A formed plastic cover on the nose of an indoor robot needs support at four points above the chassis. At each point a 4 mm steel plate has its top 104 mm above the floor and a 4.5 mm hole, and straight above it the underside of the 3 mm thick cover lies at 169 mm, also with a 4.5 mm hole; M4 × 12 screws enter from below and from above. The four supports together take a sideways hand push of 100 N on the cover, and 800 are made a year.

The gap between plate and cover is 169 − 104 = 65 mm, which sets the length. A round bar with a thread in each end fills it and can go in either way up.

The screws reach 8 mm in through the plate and 9 mm in through the cover. I tap M4 to 11 mm at both ends, with tap-drill room beyond, so neither screw bottoms.

Each pillar takes 25 N of the push, or 1.6 N m at its foot. At 12 mm diameter with a 4 mm hole the section modulus is 168 mm³, so the stress is about 10 MPa. The diameter is really there for the seat: after the 0.5 mm chamfer, an 11 mm face spreads the clamping on the plastic.

6061-T6 turns cleanly, is light and needs no coating indoors. The bar is faced, chamfered and tapped on the lathe.

The part in build123d (millimetres):

```python
"""Nose pillar. It stands on z = 0, which is the top of the steel plate, 104 mm above the floor."""

import math
from build123d import *

FLOOR_T = 4
BASE_CASTER = dict(high=100, wheel=75, trail=24)
SHELF = BASE_CASTER["high"] + FLOOR_T
WALL = 3
SKIRT_TOP = 172
NOSE_PILLAR_D = 12
PITCH = {3: 0.5, 4: 0.7, 5: 0.8, 6: 1, 8: 1.25, 12: 1.75}
UP = (0, 0, 1)
DOWN = (0, 0, -1)
AFT = (0, 1, 0)
RIGHT = (1, 0, 0)
CUT = Mode.SUBTRACT


def at(x, y, z, way=UP):
    """A place whose z axis points along way."""
    return Location(Plane((x, y, z), x_dir=AFT if abs(way[0]) > 0.9 else RIGHT, z_dir=way))


def raised(places, z):
    return [place * Pos(0, 0, z) for place in places]


def sunk(places, depth):
    """The same places, further along their screws."""
    return raised(places, -depth)


def outline(*points):
    """A closed sketch through (u, v) or (u, v, corner radius)."""
    turns = []
    for k, point in enumerate(points):
        here, r = Vector(point[:2]), point[2] if len(point) > 2 else 0
        a, b = ((Vector(points[i % len(points)][:2]) - here).normalized() for i in (k - 1, k + 1))
        half = math.radians(a.get_angle(b)) / 2
        turns.append((here + a * (r / math.tan(half)), r and here + (a + b).normalized() * (r / math.sin(half) - r), here + b * (r / math.tan(half))))
    with BuildSketch() as sketch:
        with BuildLine():
            for (start, middle, end), following in zip(turns, turns[1:] + turns[:1]):
                if (end - start).length > 1e-6:
                    ThreePointArc(start, middle, end)
                if (following[0] - end).length > 1e-6:
                    Line(end, following[0])
        make_face()
    return sketch.sketch


def pegs(places, d, z0, z1, mode=Mode.ADD):
    """A cylinder from z0 to z1 of each place."""
    with Locations(*sunk(places, -(z0 + z1) / 2)):
        Cylinder(d / 2, z1 - z0, mode=mode)


def holes(places, d, start, end):
    """A hole along each screw, from start to end below its head."""
    pegs(places, d, -end, -start, CUT)


def tapped(places, d, start, depth):
    """Blind tapped holes, with three pitches of tap drill beyond the thread."""
    holes(places, d, start, start + depth)
    holes(places, round(d - PITCH[d], 1), start + depth, start + depth + 3 * PITCH[d])


def turned(*points, mode=Mode.ADD):
    """Revolves a profile of (radius, z) about z."""
    revolve(Plane.XZ * outline(*points), Axis.Z, mode=mode)


d = NOSE_PILLAR_D
length = SKIRT_TOP - WALL - SHELF
thread = 4
depth = 11

with BuildPart() as part:
    turned((0, 0), (d / 2 - 0.5, 0), (d / 2, 0.5), (d / 2, length - 0.5), (d / 2 - 0.5, length), (0, length))
    tapped([at(0, 0, 0, DOWN), at(0, 0, length)], thread, 0, depth)

result = part.part
```
